Poultry shears need a thumb latch that holds them shut against their spring. Measure from its rivet, y toward the tips, z = 0 on the fixed blade's face. The rivet has a 4.9 mm shoulder and a lobe of 0.9 mm nose radius, centred 2.6 mm out at 130 degrees; latch and rivet must turn together. The moving blade, 3.2 mm thick, lies on the same face. Its heel has a flat from (-10.6, 9.8) to (-9.5, 10.9) that pushes with 40 N, square to itself, toward the rivet. Turning the latch anticlockwise by less than 26 degrees has to free the heel. The thumb rests near (2, -23), above plastic grips that stand 6.5 mm over the face, and should need 10 N at most against 130 N mm of friction when oiled. Dishwasher use, 200,000 a year.

The latch works as a strut, so the spring's push runs almost straight into the rivet and hardly turns it. The nose ends in a 1.8 mm radius about 14 mm from the axis. The push passes some 0.8 mm to the side that turns the nose into the heel, so the spring helps to keep it locked.

A flat strut with a raised pad is a pressing: 1.5 mm stainless 420, blanked, formed, hardened and tumbled. The rivet's hole is pierced after forming: its edge lies only 1.2 mm from the bend, which would otherwise pull it out of shape. The arm steps up 6.8 mm at 54 degrees to clear the grips. Its inner bend radius is 2.3 mm, about one and a half thicknesses, to form without cracking.

The pad lies 23 mm from the rivet. The thumb turns the latch against 130 N mm of friction and the spring's locking push, 40 x 0.8 = 32 N mm, which takes 162/23, about 7 N, of the 10 N allowed. Three low embossed rings keep the thumb from slipping. The hole copies the rivet's lobe with 0.05 mm of play, which keys the two together.

The model, in OpenSCAD:

```openscad
// Latch.

$fn = 96;
eps = 0.01;

LATCH_T = 1.52;
BEND_R = 2.3;
RIVET_HOLE = 5;
NOSE = [[-8.3, 11.6, 1.8], [-10.5, 10.3, 1.8], [-9.6, 3.2, 10], [-4.4, -2, 2]];
LATCH_ARM = [[-4.9, -5.5, 4], [-3.7, -12, 10]];
PAD_AT = [1.8, -23.3];
LATCH_PAD = [[-4.1, -29.1, 5.7], [10.4, -29.1, 5.7]];
HORN = [[1.5, -7.2, 3], [5.6, -1.2, 5], [2.4, 8.3, 1.2], [0.3, 4.4, 0.8]];
LATCH_OUTLINE = concat(NOSE, LATCH_ARM, LATCH_PAD, HORN);
STEP_FROM = -5.6;
STEP_ANGLE = 54;
STEP_RISE = 6.8;  // lifts the pad clear of both handles
RINGS = 3;
RING_R = 5;
RING_PITCH = 0.9;
RING_H = 0.3;
RIVET_D = RIVET_HOLE - 0.1;
LOBE = [RIVET_D / 2, 0.9, 2.6];
LOBE_ANGLE = 130;
LOBE_PLAY = 0.05;

function unit(v) = v / norm(v);

// The points of the arc of radius r at corner p, between the directions u and v.
function corner_arc(p, u, v, r) =
    let (
        half = acos(u * v) / 2,
        centre = p + unit(u + v) * r / sin(half),
        start = p + u * r / tan(half) - centre,
        from = atan2(start[1], start[0]),
        sweep = sign(cross(v, u)) * (180 - 2 * half),
        n = max(2, ceil($fn * abs(sweep) / 360))
    )
    [for (k = [0:n]) centre + r * [cos(from + sweep * k / n), sin(from + sweep * k / n)]];

// The closed shape through corners [x, y, radius].
module rounded(corners) {
    n = len(corners);
    points = [for (c = corners) [c[0], c[1]]];
    polygon([
        for (i = [0:n - 1])
            let (
                p = points[i],
                r = corners[i][2],
                u = unit(points[(i + n - 1) % n] - p),
                v = unit(points[(i + 1) % n] - p)
            )
            each (r > 0 ? corner_arc(p, u, v, r) : [p])
    ]);
}

// A circle that is drawn out along x to a round nose.
module lobe(r, nose_r, nose_at, play = 0) {
    hull() {
        circle(r + play);
        translate([nose_at, 0]) circle(nose_r + play);
    }
}

// All that lies under the latch's lower (lift 0) or upper face (lift LATCH_T): the step and the ringed pad.
module latch_form(lift) {
    foot = STEP_FROM + lift * tan(STEP_ANGLE / 2);
    top = foot - STEP_RISE / tan(STEP_ANGLE);
    side = [
        [18, lift, 0],
        [foot, lift, BEND_R + LATCH_T - lift],
        [top, STEP_RISE + lift, BEND_R + lift],
        [-36, STEP_RISE + lift, 0],
        [-36, -8, 0],
        [18, -8, 0]
    ];
    rotate([90, 0, 90])
        linear_extrude(36, center = true)
            rounded(side);
    for (k = [0:RINGS - 1]) {
        r = RING_R - k * RING_PITCH;
        translate([PAD_AT[0], PAD_AT[1], STEP_RISE + lift + k * RING_H - eps])
            cylinder(h = RING_H + eps, r1 = r + eps, r2 = r - RING_H);
    }
}

module rivet_hole() {
    rotate(LOBE_ANGLE) lobe(LOBE[0], LOBE[1], LOBE[2], play = LOBE_PLAY);
}

difference() {
    intersection() {
        translate([0, 0, -eps])
            linear_extrude(2 * STEP_RISE)
                difference() {
                    rounded(LATCH_OUTLINE);
                    rivet_hole();
                }
        latch_form(LATCH_T);
    }
    latch_form(0);
}
```
